- Seals a removable aluminium cover on a robot's wrist against dust and splashes, to IP54.
- It lies in a rebate in the cover's rim, 2.5 mm wide and 1 mm deep. The rim itself seats metal to metal on a milled face.
- The rebate's outer edge: R43 about x = 0 and x = 149, straight between them, cut square at x = 186. At the screws (x = 88 and 148, y = ±40) it turns inward and passes 3.5 mm from their centres. Its corners, beside the screws and at x = 186, are rounded to R9.
- The cover comes off for belt work, often overhead, and the seal must stay with it.
- The four screws are far apart, so the seal must close under little force.
- Yearly need: 400.

Four screws round a long oval can't press a solid rubber evenly, so I choose soft closed-cell foam, which also takes up no water. At 1.5 mm thick it stands 0.5 mm proud of the 1 mm rebate. When the rim seats, the foam is squeezed by a third, and the metal keeps it from being crushed further.

It is one unbroken loop, 2.5 mm wide, that fills the rebate and runs inside all four screws. No screw hole then opens into the sealed room, and there is no butt joint to leak.

Self-adhesive sheet keeps it in the cover when that comes off overhead. The flat outline is cut straight from the sheet, and a worn gasket is peeled out and replaced.

The model, in CadQuery:

```python
"""Front gasket."""

import math
import cadquery as cq

FORK_RADIUS = 45
FORK_SPAN = 149
FORK_BACK = 188
COVER_SCREWS = [(x, 40) for x in (88, 148)]  # the upper pair, mirrored below

COVER_WALL = 4
COVER_BOSS = 12
GASKET = 1.5
REBATE_WIDTH = 2.5


def angle(a, b):
    """The direction from a to b."""
    return math.atan2(b[1] - a[1], b[0] - a[0])


def polar(centre, radius, turn):
    return (centre[0] + radius * math.cos(turn), centre[1] + radius * math.sin(turn))


def cover_hollow(wider=0):
    """The belt's room, round the bosses of the screws."""
    inset = 0.5 + COVER_WALL - wider
    radius = FORK_RADIUS - inset
    boss = COVER_BOSS / 2 - wider
    corner = 6.5 + wider
    inner = radius - corner
    reach = boss + corner
    up = math.pi / 2
    end = (FORK_SPAN, 0)

    # arcs of the upper half: centre, radius, first and last angle
    upper = []
    for x, y in COVER_SCREWS:
        run = math.sqrt(reach**2 - (y - inner) ** 2)
        left, right, last = (x - run, inner), (x + run, inner), up
        if x + run > FORK_SPAN:
            # this corner meets the round end of the fork
            span = math.dist(end, (x, y))
            last = angle(end, (x, y)) - math.acos((inner**2 + span**2 - reach**2) / (2 * inner * span))
            right = polar(end, inner, last)
        a, b = angle(left, (x, y)), angle(right, (x, y))
        upper += [
            (left, corner, up, a),
            ((x, y), boss, a + math.pi, b + math.pi),
            (right, corner, b, last),
        ]

    # round end and back corner
    back = FORK_BACK - inset - corner
    turn = math.acos((back - FORK_SPAN) / inner)
    upper += [(end, radius, last, turn), (polar(end, inner, turn), corner, turn, 0)]
    lower = [((c[0], -c[1]), r, -b, -a) for c, r, a, b in reversed(upper)]

    here = (0, radius)
    outline = cq.Workplane("XY").moveTo(0, -radius).threePointArc((-radius, 0), here)
    for centre, r, a, b in upper + lower:
        start = polar(centre, r, a)
        if math.dist(here, start) > 1e-6:
            outline = outline.lineTo(*start)
        here = polar(centre, r, b)
        outline = outline.threePointArc(polar(centre, r, (a + b) / 2), here)
    return outline.close().extrude(GASKET)


result = cover_hollow(REBATE_WIDTH).cut(cover_hollow())
```
